We need the first gear shaft of a milling machine's feed drive, which takes up to 18 N m at 750 rpm from a belt pulley's hub and drives a 61-tooth, module 2 wheel at 79 mm centres with a reduction of about 3.4. Measured forward from the wheel's rear face, the wheel reaches to 14 mm, two ball bearings of 20 mm bore lie at -18 to -4 and -34 to -20 mm, and the pulley's hub, with a 20 mm bore and a 6 mm keyway, fills -79 to -34 mm and must be held on. The shaft goes in from behind through the bearings' 47 mm bore, there is no bearing in front of the wheel, the teeth run in oil, and the yearly need is 200.

A ratio of 3.4 and 79 mm centres give 18 teeth at module 2. Their 40 mm tip circle passes the 47 mm bore, so pinion and shaft can be one piece. I turn it from 16MnCr5, hob it, case-harden it and grind the journal.

18 N m on an 18 mm pitch radius is 1.0 kN, about 116 MPa at the root over the wheel's 14 mm. The teeth are 16 mm wide and overlap the wheel by 2 mm in front.

The pinion overhangs. From the middle of the mesh to the middle of the front bearing is 18 mm, and 1.06 kN bends the 20 mm shaft there with 24 MPa. A 26 mm shoulder between teeth and bearing sets the position.

Behind it the shaft stays 20 mm to its end, so both bearings and the hub slide on from the rear. A 6 mm key drives, and an M8 thread in the end takes the screw that holds the hub.

The model, in CadQuery:

```python
"""Feed pinion. z runs forward along the shaft; the wheel's rear face lies at z = -143."""

import math
import cadquery as cq


def polar(radius, angle):
    return radius * math.cos(math.radians(angle)), radius * math.sin(math.radians(angle))


PITCH = {3: 0.5, 4: 0.7, 5: 0.8, 6: 1, 8: 1.25, 10: 1.5, 12: 1.75, 16: 2, 20: 2.5, 24: 3}
KEYS = {6: (6, 3.5, 2.8), 8: (7, 4, 3.3), 20: (12, 7.5, 4.9)}  # DIN 6885 by width: height, depth in the shaft, in the hub
KEY_LENGTH = 20
FEED_MODULE = 2
FEED_WIDE = 14
REDUCTION_TEETH = (18, 61)
REDUCTION_DEPTH = -143
PULLEY_DEPTH = -211
SLIP_HUB_Z = (-222, -177)


def tapped(z, d, depth):
    """Blind threads, with the core drill's run-out and point."""
    pitch = PITCH[d]
    core, drilled_to = (d - pitch) / 2, depth + 2 * pitch
    return (
        cq.Workplane("XZ", origin=(0, 0, z))
        .polyline([(0, 0), (d / 2, 0), (d / 2, depth), (core, depth), (core, drilled_to), (0, drilled_to + 0.6 * core)])
        .close()
        .revolve(360, (0, 0, 0), (0, 1, 0))
    )


def keyseat(d, z, wide=8, length=KEY_LENGTH):
    height, depth, _ = KEYS[wide]
    return cq.Workplane("YZ", origin=(d / 2 - depth, 0, z)).slot2D(length, wide, 90).extrude(height)


def flank(module, count, thin=0.06):
    """Three points of a 20 degree involute flank: (radius, angle from the tooth's middle)."""
    pitch = module * count / 2
    base = pitch * math.cos(math.radians(20))
    involute = lambda r: math.tan(math.acos(base / r)) - math.acos(base / r)
    half = (math.pi / 2 - thin) / count + involute(pitch)
    return [(r, math.degrees(half - involute(r))) for r in (max(base, pitch - 1.25 * module), pitch, pitch + module)]


def teeth(module, count, z0, z1):
    """A spur gear's disc, with a tooth on +x."""
    (r0, b0), (r1, b1), (r2, b2) = flank(module, count)
    root = module * (count / 2 - 1.25)
    gear = cq.Workplane("XY", origin=(0, 0, z0)).moveTo(*polar(root, -b0))
    for k in range(count):
        a = 360 * k / count
        if k:
            gear = gear.lineTo(*polar(root, a - b0))
        gear = (
            gear.lineTo(*polar(r0, a - b0))
            .threePointArc(polar(r1, a - b1), polar(r2, a - b2))
            .lineTo(*polar(r2, a + b2))
            .threePointArc(polar(r1, a + b1), polar(r0, a + b0))
            .lineTo(*polar(root, a + b0))
        )
    return gear.close().extrude(z1 - z0)


shaft = (
    cq.Workplane("XY", origin=(0, 0, SLIP_HUB_Z[0]))
    .circle(20 / 2)
    .extrude(REDUCTION_DEPTH - 4 - SLIP_HUB_Z[0])
    .faces("<Z")
    .chamfer(0.5)
)
collar = cq.Workplane("XY", origin=(0, 0, REDUCTION_DEPTH - 4)).circle(26 / 2).extrude(5)

result = (
    shaft.union(collar)
    .union(teeth(FEED_MODULE, REDUCTION_TEETH[0], REDUCTION_DEPTH, REDUCTION_DEPTH + FEED_WIDE + 2))
    .cut(keyseat(20, PULLEY_DEPTH + 14, 6))
    .cut(tapped(SLIP_HUB_Z[0], 8, 20))
)
```
